A robot's cylindrical housing has a window in its side, through which fitters reach screws. It needs a cover that lets warm air out, keeps chips off the electronics and comes off without undoing screws.

- Housing: outside radius 97 mm, wall 4 mm, axis vertical as drawn; on the moving arm it tilts and turns over.
- Window: 104 mm wide and 160 mm high, corner radius 28 mm, as cast, so its edges vary by some tenths.
- A foam filter, 84 × 130 × 3 mm, is glued to the cover behind the air openings.
- The cover may stand up to 20 mm beyond the housing.
- Indoors, with wood dust and aluminium chips; painted to match the housing.
- Two on each robot, 200 a year.

Snap hooks on a curved, hollow hood would need a mould with slides; at 200 a year I print it in PA12 powder and paint it.

The hood is 112 × 168 mm, so it overlaps the window by 4 mm all round, and its edge follows the housing's curve. Its front stands 14 mm out, with 2.5 mm walls. Eight slots of 68 × 4 mm give about 2,100 mm² for air, and the filter covers them all.

Four hooks, 14 mm wide, catch behind the wall. Their 2.4 mm barbs still hold when the cast edge is a little off. To enter, each bends 2.1 mm over a free length of about 34 mm: strain 1.5 × 2.5 × 2.1 / 34² = 0.7%, mild for PA12. Two plain tongues centre the hood in height. It is printed on end, so the layers run along the hooks, and it is levered off for service.

The part in build123d (millimetres):

```python
"""Small vent."""

import math
from types import SimpleNamespace as Sizes
from build123d import *

SMALL_R = 97
SMALL_WALL = 4
SMALL_VENT = Sizes(name="Small", r=SMALL_R, wall=SMALL_WALL, length=168, width=112, corner=32, top=111, shift=0)
VENT_SLOTS, VENT_SLOT, VENT_PITCH = 8, (68, 4), 16
VENT_WALL, VENT_RIM, VENT_PLAY = 2.5, 4, 1
VENT_BARB, VENT_HOOK, VENT_HOOKS_AT = 2.4, 14, 40  # the barb outlasts the cast window's tolerance


def outline(corners, plane=Plane.XY):
    """A closed sketch through (x, y) corners; a third number chamfers the corner, or rounds it if it is negative."""
    turn = sum(a[0] * b[1] - a[1] * b[0] for a, b in zip(corners, corners[1:] + corners[:1]))
    with BuildSketch() as sketch:
        Polygon(*[c[:2] for c in (corners if turn > 0 else corners[::-1])], align=None)
        for x, y, size in (c for c in corners if len(c) == 3):
            corner = sketch.vertices().sort_by_distance((x, y, 0))[0]
            chamfer(corner, size) if size > 0 else fillet(corner, -size)
    return plane * sketch.face()


v = SMALL_VENT

side, end, root = v.width / 2 - VENT_RIM - 0.3, v.length / 2 - VENT_RIM - VENT_PLAY, VENT_WALL - v.top - 1
catch = -math.sqrt((v.r - v.wall) ** 2 - (side + 0.3) ** 2) - 0.2
crest, tip = catch + VENT_BARB, catch + VENT_BARB + 6.5
with BuildPart() as hood:
    with BuildSketch(Plane.YZ.offset(-v.top)):
        with Locations((0, v.shift)):
            RectangleRounded(v.width, v.length, v.corner)
    extrude(amount=v.top / 2)
    fillet(hood.faces().sort_by(Axis.X)[0].edges(), 1.5)
    with BuildSketch(Plane.YZ.offset(VENT_WALL - v.top)):
        with Locations((0, v.shift)):
            RectangleRounded(v.width - 2 * VENT_WALL, v.length - 2 * VENT_WALL, v.corner - VENT_WALL)
    extrude(amount=v.top / 2, mode=Mode.SUBTRACT)
    Cylinder(v.r, 2 * v.length, mode=Mode.SUBTRACT)
    hook = [(root, side), (catch, side), (crest, side + VENT_BARB), (crest + 1, side + VENT_BARB), (tip, side - 1), (tip, side - VENT_WALL), (root, side - VENT_WALL)]
    tongue = [(root, end), (v.wall - v.r, end, 1), (v.wall - v.r, end - VENT_WALL), (root, end - VENT_WALL)]
    for way in (1, -1):
        for level in (VENT_HOOKS_AT, -VENT_HOOKS_AT):
            extrude(outline([(x, way * y) for x, y in hook], Plane.XY.offset(v.shift + level)), VENT_HOOK / 2, both=True)
        extrude(outline([(x, v.shift + way * z, *size) for x, z, *size in tongue], Plane.XZ), VENT_HOOK / 2, both=True)
    with BuildSketch(Plane.YZ.offset(-v.top)):
        with Locations((0, v.shift)):
            with GridLocations(0, VENT_PITCH, 1, VENT_SLOTS):
                SlotOverall(*VENT_SLOT)
    extrude(amount=VENT_WALL, mode=Mode.SUBTRACT)

result = hood.part
```
